Upper half of a small folding quadcopter's body. Datum: mid-body on the ground; x aft, y right, z up, in mm.
- Meets the lower body at z 39 round the nose, z 32.4 falling to 28 along the waist, and z 17.4 round the tail.
- Takes 1.7 mm screws from below at (-51.5, ±14, 37.2), (-39.5, ±24, 37.2), (-16.5, ±22.7, 37.2) and (42, ±22.7, 15.6).
- The last two pairs are arm pivots. The arms' rings, radius 6.2, top out at z 38.7 and 17.1 and may lift 0.1 at most. They have 0.1 of radial play on their posts. Their 45° lobes crest at radius 7.3. The arms swing 119°, and a folded front arm's motor pod lands on the shell's rear shoulder. Hold each arm open and folded with 40 to 85 N·mm, acting 32° inboard of the folded arm.
- Works a switch at (-1.5, 0, 38.3), travel 0.25.
- Carries a 23 x 4.6 window at x 21.7 and a 14.4 x 3 tail lens at z 34.6.
- Closes over three 3 mm LEDs: nose lamps at (-48.4, ±22.5, 39), facing ahead, and a tail lamp at (49.5, 0, 34.6), facing aft. The lower body cradles the first two from below, and the battery's tunnel the third.
- Passes a battery 28 wide, top at z 28.7, out of the tail.
- Wiring reaches z 42.
- 300,000 a year.

The shell has to be cover, hinge cap, spring and push-button at once, so I mould it in ABS, which is stiff and still bends at thin fingers.

Walls are 1.0 mm and the deck 1.1 mm. Eight bosses take the screws. Round each pivot, spokes end 0.05 mm above the arm's ring and keep it level.

Beside each pivot hangs a tapered finger of about 9 N/mm. A lobe's crest bends it 0.7 mm. At the top of the 45° flank the bend is about 0.4 mm: 3.6 N at 7.3 mm gives 26 N·mm, and about 55 with a friction coefficient of 0.35. The rear fingers and ribs are tall, so their roots are blended with 0.5 mm.

The button is a 7.6 mm disc on a 3.4 mm tongue, cut free by a 0.7 mm slot. Its post stops 0.2 mm above the switch, so the shell never holds it pressed. A raised ring lets a finger find it.

Everything draws vertically except the tail lens slot, which needs one side core.

CAD program (CadQuery, mm):

```python
"""Top shell."""

import math
import cadquery as cq

WALL = 1.0
RIB, STOUT_RIB = 0.9, 1.2
CORNER_R = 0.5  # inside corners between walls
DRAFT = 0.7
PLAY = 0.1
BODY_PILOT = 1.35
BOSS_D = 4.0
FRONT_PIVOT = (-16.5, 22.7, 41)
REAR_PIVOT = (42, 22.7, 19.4)  # a rear rotor passes 2 under the front arm as it folds
FOLD = 119
POST_TOP = -3.8
SLOT_TOP, SLOT_BOTTOM = -2.0, -8.6
DETENT_ANGLE, DETENT_NOSE, DETENT_FACE, DETENT_BACK, NOSE_R = 328, 6.5, 7.3, 8.2, 0.4
DETENT_TIP, DETENT_TAPER = -8.2, 4.3
FRONT_FREE, REAR_FREE = 10.3, 11.4  # the fingers' lengths, for 9 N/mm each: the front one hangs from a roof that gives
DETENT_TIP_W, DETENT_ROOT_W, DETENT_FLARE = 4.4, 6.2, 6
END_PLAY, THRUST_R = 0.1, 6  # ribs above and below the ring's rim let a pod rock by 0.65; where they close up, the hinge only turns more stiffly
THRUST_RIBS = (25, 100, 205, 280)
ARM_OFFSET = 6.5
ARM_W = 11
ROOT_TOP = -2.3
FRONT_SEAM, REAR_SEAM = FRONT_PIVOT[2] + SLOT_TOP, REAR_PIVOT[2] + SLOT_TOP
REAR_FLOOR = 9.4
WAIST_FRONT, WAIST_REAR = (-0.8, 21, FRONT_PIVOT[2] + SLOT_BOTTOM), (26.4, 19.7, 28)
TAIL_X, TAIL_LEAN = 60.6, 6
NOSE_OUTLINE = [(-63.6, 0, FRONT_SEAM, 45), (-60.6, 16.2, FRONT_SEAM, 0), (-49, 27.4, FRONT_SEAM, 3), (-9.3, 29.8, FRONT_SEAM, 2)]
TAIL_OUTLINE = [(23.4, 16.7, REAR_SEAM, 0), (36.4, 29.5, REAR_SEAM, 2), (51.2, 27.3, REAR_SEAM, 3), (TAIL_X - 0.6, 16.3, REAR_SEAM, 0)]
ROOF = [(-66, 16, 43.7, 0.28), (-50, 16, 45.0, 0.29), (-34, 16, 45.5, 0.3), (-18, 16, 45.6, 0.32), (-2, 15.9, 45.5, 0.42),
        (14, 15.5, 45.1, 0.78), (30, 14.9, 44.4, 1.08), (46, 14.0, 43.0, 1.22), (62, 11.2, 39.6, 1.3)]
ROOF_CROWN = 0.7
SHOULDER_Y = 18.4  # where the room under a rear shoulder begins
SHOULDER_COVE = [(-0.05, 0.45), (0.08, 0.06), (0.4, -0.19)]  # y and z of the arc that blends a rear shoulder into the hull
DECK_T = 1.1  # a little thicker than the walls, to lead the melt from the nose to the tail
SHELL_SCREWS = [(-39.5, 24), (-51.5, 14)]
BUTTON_D, TONGUE_W, TONGUE_END = 9, 3.4, 5.8
BUTTON_GAP = 0.2
BUTTON_SLOT = 0.7
WINDOW_X, WINDOW_Z, WINDOW_L, WINDOW_W, WINDOW_TILT = 21.7, 45.45, 23, 4.6, 2.7
TAIL_LENS_Z = 34.6
TAIL_LENS_W = 14.4
TAIL_LENS_H = 3
LAMP = (-48.4, 22.5, FRONT_SEAM)
TAIL_LAMP = (49.5, 0, TAIL_LENS_Z)
LAMP_EYE, LAMP_FLANGE = 3.1, 1.1  # seats for 3 mm LEDs
BATTERY_W = 28
BATTERY_TOP = 28.7
BATTERY_PLAY = 0.2
BAY_Y, BAY_ROOF = BATTERY_W / 2 + BATTERY_PLAY, BATTERY_TOP + BATTERY_PLAY
TUNNEL_END = 55
FLIGHT_BOARD = (2, 32.5, 47, 27, 0.8)
SWITCH_AT = (-1.5, 0)


def tan(degrees):
    return math.tan(math.radians(degrees))


def flat(points):
    return cq.Face.makeFromWires(cq.Wire.makePolygon(points, close=True))


def middle(edge):
    return edge.positionAt(0.5)


def drafted(outline, z0, z1, lean, inset=0):
    """A prism from z0 to z1 whose walls pass through a clockwise outline (x, y, z, corner radius) and lean inward going up."""
    leans = lean if isinstance(lean, list) else [lean] * len(outline)
    rings = []
    for z in (z0, z1):
        lines = []
        for a, b, angle in zip(outline, outline[1:] + outline[:1], leans):
            inward = cq.Vector(b[1] - a[1], a[0] - b[0], 0).normalized()
            p, q = (cq.Vector(v[0], v[1], z) + inward * ((z - v[2]) * tan(angle) + inset * math.hypot(1, tan(angle))) for v in (a, b))
            lines.append((p, q - p))
        rings.append([p + u * ((q - p).cross(v).z / u.cross(v).z) for (p, u), (q, v) in zip(lines[-1:] + lines, lines)])
    low, high = rings
    sides = [flat([low[k - 1], high[k - 1], high[k], low[k]]) for k in range(len(low))]
    solid = cq.Solid.makeSolid(cq.Shell.makeShell([flat(low), flat(high[::-1]), *sides])).fix()
    for corner, a, b in zip(outline, low, high):
        if corner[3] - inset > 0.2:
            upright = min(solid.Edges(), key=lambda e: (middle(e) - (a + b) * 0.5).Length)
            solid = solid.fillet(corner[3] - inset, [upright]).Solids()[0]
    return solid


def whole(half):
    """The outline of which this is the right half, nose first."""
    return half + [(x, -y, z, r) for x, y, z, r in half[::-1] if y]


def block(x0, x1, y0, y1, root, tip, radius=0, draft=DRAFT):
    """A rib or pocket of this size at its tip, which widens toward its root."""
    outline = [(x0, y0, tip, radius), (x0, y1, tip, radius), (x1, y1, tip, radius), (x1, y0, tip, radius)]
    return drafted(outline, min(root, tip), max(root, tip), draft if tip > root else -draft)


def box(x0, x1, y0, y1, z0, z1):
    return cq.Solid.makeBox(x1 - x0, y1 - y0, z1 - z0, cq.Vector(x0, y0, z0))


def peg(at, root, tip, d, draft=DRAFT):
    """A boss or core pin of diameter d at its tip, which widens toward its root."""
    height = abs(tip - root)
    return cq.Solid.makeCone(d / 2 + height * tan(draft), d / 2, height, cq.Vector(at[0], at[1], root), cq.Vector(0, 0, tip - root))


def rod(start, way, length, d):
    return cq.Solid.makeCylinder(d / 2, length, cq.Vector(*start), cq.Vector(*way))


def across(profile, y0, y1):
    """A side profile (x, z) drawn from y0 to y1."""
    return cq.Workplane("XZ", origin=(0, y0, 0)).polyline(profile).close().extrude(y0 - y1).solids().val()


def along(profile, x0, x1):
    """An end profile (y, z) drawn from x0 to x1."""
    return cq.Workplane("YZ", origin=(x0, 0, 0)).polyline(profile).close().extrude(x1 - x0).solids().val()


def common(a, b):
    return a.intersect(b).clean()


def clipped(features, skin):
    """What lies inside a skin of these bosses and ribs."""
    return common(features[0].fuse(*features[1:]).clean(), skin)


def group(*shapes):
    return cq.Workplane().newObject(list(shapes))


def sharp_edges(solid, bottom=-math.inf, top=math.inf):
    """The edges between two heights in which the faces of a solid meet at an angle."""
    faces = [(face, face.Edges()) for face in solid.Faces()]
    sharp = []
    for edge in solid.Edges():
        p = middle(edge)
        if bottom < p.z < top:
            sides = [face.normalAt(p).normalized() for face, edges in faces if any(edge.isSame(e) for e in edges)]
            if math.degrees(sides[0].getAngle(sides[-1])) > 15:
                sharp.append(edge)
    return sharp


def eased(room, bottom=-math.inf, top=math.inf):
    """A room between walls, with its corners rounded."""
    return room.fillet(CORNER_R, sharp_edges(room, bottom, top))


def both(*shapes):
    return [*shapes, *(s.mirror("XZ") for s in shapes)]


def turned(shape, angle):
    return shape.rotate(cq.Vector(0, 0, 0), cq.Vector(0, 0, 1), angle)


def roof(inset):
    """All that lies under the crowned deck and its two facets."""
    sections = []
    for x, y, z, slope in ROOF:
        edge = z - slope * (33 - y) - inset * math.hypot(1, slope)
        y, z = y - inset * (math.hypot(1, slope) - DECK_T / WALL) / slope, z - inset * DECK_T / WALL
        skirt = cq.Wire.makePolygon([cq.Vector(*p) for p in ((x, y, z), (x, 33, edge), (x, 33, 0), (x, -33, 0), (x, -33, edge), (x, -y, z))])
        crown = cq.Edge.makeThreePointArc(cq.Vector(x, -y, z), cq.Vector(x, 0, z + ROOF_CROWN), cq.Vector(x, y, z))
        sections.append(cq.Wire.assembleEdges([crown, *skirt.Edges()]))
    return cq.Solid.makeLoft(sections)


def roof_edges(solid, bottom):
    """The edges in which the steep walls of a solid meet its top."""
    slopes = [(f, f.normalAt().normalized().z) for f in solid.Faces()]
    steep = [f for f, z in slopes if abs(z) < 0.2]
    top = [e for f, z in slopes if z >= 0.2 for e in f.Edges()]
    return [e for f in steep for e in f.Edges() if middle(e).z > bottom and any(e.isSame(t) for t in top)]


def deck(inset):
    """What lies under the sloping tops of the rear shoulders."""
    return along([(-33, 0), (-33, 23.7), (0, 37.6), (33, 23.7), (33, 0)], -30, 30).moved(cq.Location((44, 0, -inset * 1.1), (0, 1, 0), 4))


def shoulder_cove(skin):
    """The blend along the top of the right rear shoulder, where it meets the hull; it ends short of the shoulder's chamfers."""
    edges = [e for e in sharp_edges(skin, 29, 31) if e.Length() > 10 and 17 < middle(e).y < 20]
    corners = [cq.Vector(*p) for p in sorted({v.toTuple() for e in edges for v in e.Vertices()})]
    sections = []
    for p in [corner + (corners[1] - corner) * 0.04 for corner in corners]:
        arc = [p + cq.Vector(0, y, z) for y, z in SHOULDER_COVE]
        back = cq.Wire.makePolygon([arc[2], p - cq.Vector(0, 0.3, 0.3), arc[0]])
        sections.append(cq.Wire.assembleEdges([cq.Edge.makeThreePointArc(*arc), *back.Edges()]))
    return cq.Solid.makeLoft(sections, True)


def top_skin(inset):
    """The top shell as a solid, inset from its outside, and drawn on below the seam."""
    bottom = REAR_FLOOR - inset
    tail = (TAIL_X - (28 - REAR_SEAM) * tan(TAIL_LEAN), 16.2, 28, 0)
    outline = whole(NOSE_OUTLINE + [(*WAIST_FRONT, 0 if inset else CORNER_R), (43, 18.8, 25.3, 0), tail])
    hull = common(drafted(outline, bottom, 50, [TAIL_LEAN if k == 6 else 3.5 for k in range(len(outline))], inset), roof(inset))
    shoulders = common(drafted(whole(TAIL_OUTLINE), bottom + 1, 34, [2, 3, 4, TAIL_LEAN, 4, 3, 2, 2], inset), deck(inset))
    hull, shoulders = hull.Solids()[0], shoulders.Solids()[0]
    hull = hull.fillet(2.6 - inset, [max(roof_edges(hull, 39), key=lambda e: middle(e).x)])
    if not inset:
        hull = hull.fillet(0.7, [e for e in roof_edges(hull, bottom + 1) if middle(e).x < 50 or abs(middle(e).y) > 16])
        shoulders = shoulders.chamfer(0.7, None, [e for e in roof_edges(shoulders, bottom + 2) if abs(middle(e).y) > 17])
    if inset == WALL:
        hull, shoulders = eased(hull, bottom + 1), eased(shoulders, bottom + 2)
    skin = hull.Solids()[0].fuse(shoulders.Solids()[0]).Solids()[0]
    if not inset:
        # The rear shoulders carry the arms, so they blend into the hull at both ends and along their top
        coves = both(shoulder_cove(skin))
        ends = [e for e in sharp_edges(skin, bottom + 2, 31)
                if 16.6 < abs(middle(e).y) < 20.5 and (WAIST_REAR[0] < middle(e).x < 27.5 or middle(e).x > 59.3)]
        skin = skin.fillet(CORNER_R, ends).Solids()[0].fuse(*coves).Solids()[0]
    return skin


def under_seam():
    """All that lies below the seam between the two shells."""
    return across([(-90, FRONT_SEAM), (-12, FRONT_SEAM), (-11.5, WAIST_FRONT[2]), (WAIST_FRONT[0] + 1.5, WAIST_FRONT[2]), (WAIST_REAR[0] - 0.8, WAIST_REAR[2]),
                   (WAIST_REAR[0] - 0.2, REAR_SEAM), (90, REAR_SEAM), (90, -30), (-90, -30)], -60, 60)


FRONT_HINGE = cq.Location(cq.Vector(*FRONT_PIVOT))
REAR_HINGE = cq.Location(cq.Vector(REAR_PIVOT[0], -REAR_PIVOT[1], REAR_PIVOT[2]), cq.Vector(0, 0, 1), 180)


def arm_slot(hinge):
    """The opening in which an arm's root swings. In the top shell it leaves room."""
    half = ARM_W / 2 - ROOT_TOP * tan(DRAFT) + 0.02
    c, s = math.cos(math.radians(FOLD)), math.sin(math.radians(FOLD))
    opened = [(x * c - (ARM_OFFSET + half) * s, x * s + (ARM_OFFSET + half) * c) for x in (3, 20)]
    folded = ARM_OFFSET - half - 0.6
    points = [(0, folded), *opened, (22, 14), (22, folded)]
    return drafted([(x, y, ROOT_TOP, 0) for x, y in points], -14, SLOT_TOP, DRAFT).moved(hinge)


def crest(r, toward, radius, z0, z1, lean):
    """A ridge with 45 degree flanks and a rounded crest at radius r, which points outward (1) or inward (-1)."""
    apex, depth = r + toward * radius * (math.sqrt(2) - 1), 1.3 + radius
    base, z = apex - toward * depth, min(z0, z1)
    return drafted([(base, toward * depth, z, 0), (apex, 0, z, radius), (base, -toward * depth, z, 0)], z, max(z0, z1), lean)


def detent_finger(root, free):
    """A spring that tapers both ways, with a nose. The cam on the arm's ring bends it 0.7 aside, which holds the arm with about 55 mN m."""
    tip, wide = DETENT_TIP_W / 2, DETENT_ROOT_W / 2
    outline = [(DETENT_FACE, -tip, DETENT_TIP, 0), (DETENT_FACE, tip, DETENT_TIP, 0), (DETENT_BACK, tip, DETENT_TIP, 0), (DETENT_BACK, -tip, DETENT_TIP, 0)]
    blade = common(drafted(outline, DETENT_TIP, root, [-DETENT_TAPER, -DETENT_FLARE, -DRAFT, -DETENT_FLARE]),
                   block(DETENT_NOSE + 0.1, DETENT_BACK + 1, -wide, wide, root, DETENT_TIP))
    # A web ties its root to the screw's boss, and runs out into it on a slope
    z = DETENT_TIP + free
    slope = across([(0, z), (DETENT_NOSE - 1.5, z), (DETENT_NOSE - 0.4, z - 0.7), (DETENT_FACE, z - 3), (DETENT_FACE, root), (0, root)], -3, 3)
    web = common(block(1, DETENT_BACK, -STOUT_RIB / 2, STOUT_RIB / 2, root, z - 3), slope)
    return [blade.Solids()[0], crest(DETENT_NOSE, -1, NOSE_R, DETENT_TIP, root, -0.5), web.Solids()[0]]


def thrust_ribs(root, tip):
    """Spokes round a hinge's post, which bear on the rim of the arm's ring."""
    return [turned(block(1.5, THRUST_R, -RIB / 2, RIB / 2, root, tip), angle) for angle in THRUST_RIBS]


def shell_screws():
    """x, y and the height at which the two shells' bosses meet, for each screw."""
    right = [(x, y, z + POST_TOP) for x, y, z in (FRONT_PIVOT, REAR_PIVOT)] + [(x, y, FRONT_PIVOT[2] + POST_TOP) for x, y in SHELL_SCREWS]
    return [(x, side * y, z) for side in (1, -1) for x, y, z in right]


def lamp_eyes():
    return both(rod((LAMP[0] - 1, *LAMP[1:]), (-1, 0, 0), 9, LAMP_EYE))


def tail_lamp_rib(root):
    """Half of the collar round the tail lamp, aft of its flange: the tunnel has the lower half and the top shell the upper."""
    x = TAIL_LAMP[0] + LAMP_FLANGE
    return block(x, x + STOUT_RIB, -2.8, 2.8, root, TAIL_LAMP[2]).cut(rod(TAIL_LAMP, (1, 0, 0), 5, LAMP_EYE))


WINDOW_PLACE = cq.Location(cq.Vector(WINDOW_X, 0, WINDOW_Z), cq.Vector(0, 1, 0), WINDOW_TILT)
TAIL_LENS_X = TAIL_X - (TAIL_LENS_Z - REAR_SEAM) * tan(TAIL_LEAN)
WINDOW_SEAT = -1.3


def tail_lens_hole(length):
    """The slot in the tail, which a side core forms."""
    place = cq.Location(cq.Vector(TAIL_LENS_X - WALL - 0.3, 0, TAIL_LENS_Z), cq.Vector(0, 1, 0), 90)
    return block(-TAIL_LENS_H / 2, TAIL_LENS_H / 2, -TAIL_LENS_W / 2, TAIL_LENS_W / 2, 0, length, 1.2, draft=0).moved(place)


def battery_opening():
    return block(TUNNEL_END - 3, 75, -BAY_Y, BAY_Y, 5, BAY_ROOF)


def brow_notches():
    """The slanted vents beside the nose lamps."""
    profile = [(-2.2, FRONT_SEAM - 3), (-2.2, FRONT_SEAM), (0.6, FRONT_SEAM + 1.9), (1.2, FRONT_SEAM + 1.9), (1.5, FRONT_SEAM - 3)]
    return both(across(profile, -1.6, 1).moved(cq.Location(cq.Vector(-57.4, 19.3, 0), cq.Vector(0, 0, 1), 44)))


def deck_root(rib):
    """The root of a rib under the left rear shoulder, with its blend."""
    plate = common(deck(WALL / 2).cut(deck(WALL)), box(20, 70, -32, -8, 0, 50))
    joint = plate.fuse(common(rib, deck(WALL))).Solids()[0]
    underside = next(face for face in joint.Faces() if face.innerWires())
    return common(joint.fillet(CORNER_R, underside.innerWires()[0].Edges()), box(31, 50, -28, -SHOULDER_Y, 24, 32))


SWITCH_TOP = FLIGHT_BOARD[1] + FLIGHT_BOARD[4] + 5

room = top_skin(WALL)
shell = (
    cq.Workplane(obj=top_skin(0))
    .cut(room)
    .cut(group(under_seam(), battery_opening(), *both(arm_slot(FRONT_HINGE)), *brow_notches()))
)

inside = [peg(at, 47, at[2], BOSS_D) for at in shell_screws()]
for hinge, height, free, tall in ((FRONT_HINGE, 6, FRONT_FREE, False), (REAR_HINGE, 25, REAR_FREE, True)):
    # Ribs that keep the arm down on its post, and the spring finger of its detent
    blade, nose, web = (turned(f, DETENT_ANGLE).moved(hinge) for f in detent_finger(height, free))
    ribs = [blade, web, *(rib.moved(hinge) for rib in thrust_ribs(height, ROOT_TOP + END_PLAY / 2))]
    inside += both(nose, *ribs)
    if tall:
        # The tall rear ones have blends at their roots
        inside += both(*map(deck_root, ribs))
# Ribs over the three lamps, the button's post and the window's seat
inside += both(block(LAMP[0] - LAMP_FLANGE - STOUT_RIB, LAMP[0] - LAMP_FLANGE, LAMP[1] - 2.6, LAMP[1] + 4, 47, FRONT_SEAM))
inside.append(tail_lamp_rib(47))
inside.append(peg(SWITCH_AT, 47, SWITCH_TOP + BUTTON_GAP, 2))
inside.append(block(-WINDOW_L / 2 - 1.6, WINDOW_L / 2 + 1.6, -WINDOW_W / 2 - 1.6, WINDOW_W / 2 + 1.6, 1, WINDOW_SEAT, 3.5, draft=6).moved(WINDOW_PLACE))
# Knees round the corners of the battery opening, which a folded arm presses on
knee = (TUNNEL_END + 0.5, TUNNEL_END + 0.5 + STOUT_RIB)
inside += both(block(*knee, 9.4, 25, 47, BAY_ROOF + PLAY), block(*knee, BAY_Y + 0.3, 25, BAY_ROOF + 1, REAR_SEAM + 1))

pilots = [peg(at, at[2], at[2] + 12, BODY_PILOT - 0.15, 0.5) for at in shell_screws()]
shell = (
    shell.union(group(clipped(inside, top_skin(WALL / 2))))
    .cut(group(clipped(pilots, room)))
    .cut(group(*lamp_eyes(), tail_lens_hole(3)))
)

# The window, and the slot that leaves the button on its tongue
level = cq.Workplane("XY", origin=(0, 0, WINDOW_Z - 2.5))
button_slot = (
    level.circle(BUTTON_D / 2).extrude(5)
    .union(level.moveTo(TONGUE_END / 2, 0).rect(TONGUE_END, TONGUE_W + 2 * BUTTON_SLOT).extrude(5))
    .cut(level.circle(BUTTON_D / 2 - BUTTON_SLOT).extrude(5))
    .cut(level.moveTo(TONGUE_END, 0).rect(2 * TONGUE_END, TONGUE_W).extrude(5))
)
window = level.moveTo(WINDOW_X, 0).slot2D(WINDOW_L, WINDOW_W).extrude(5)
shell = shell.cut(button_slot).cut(window)

# The raised ring and bar that a finger finds the button by
level = cq.Workplane("XY", origin=(0, 0, 45.7))
ring = level.circle(2.9).circle(2.3).extrude(0.7).cut(level.moveTo(-2.5, 0).rect(2, 2.6).extrude(0.7))
bar = level.moveTo(-1.1, 0).slot2D(3.6, 0.6).extrude(0.7)
shell = shell.union(ring).union(bar)

# Three grip notches in each rear shoulder
notches = both(*(block(x - 0.35, x + 0.35, 28.05 - 0.15 * (x - 42.7), 31, 30, 22.5, draft=3) for x in (41.1, 42.7, 44.3)))
shell = shell.cut(group(*notches))

result = shell
```
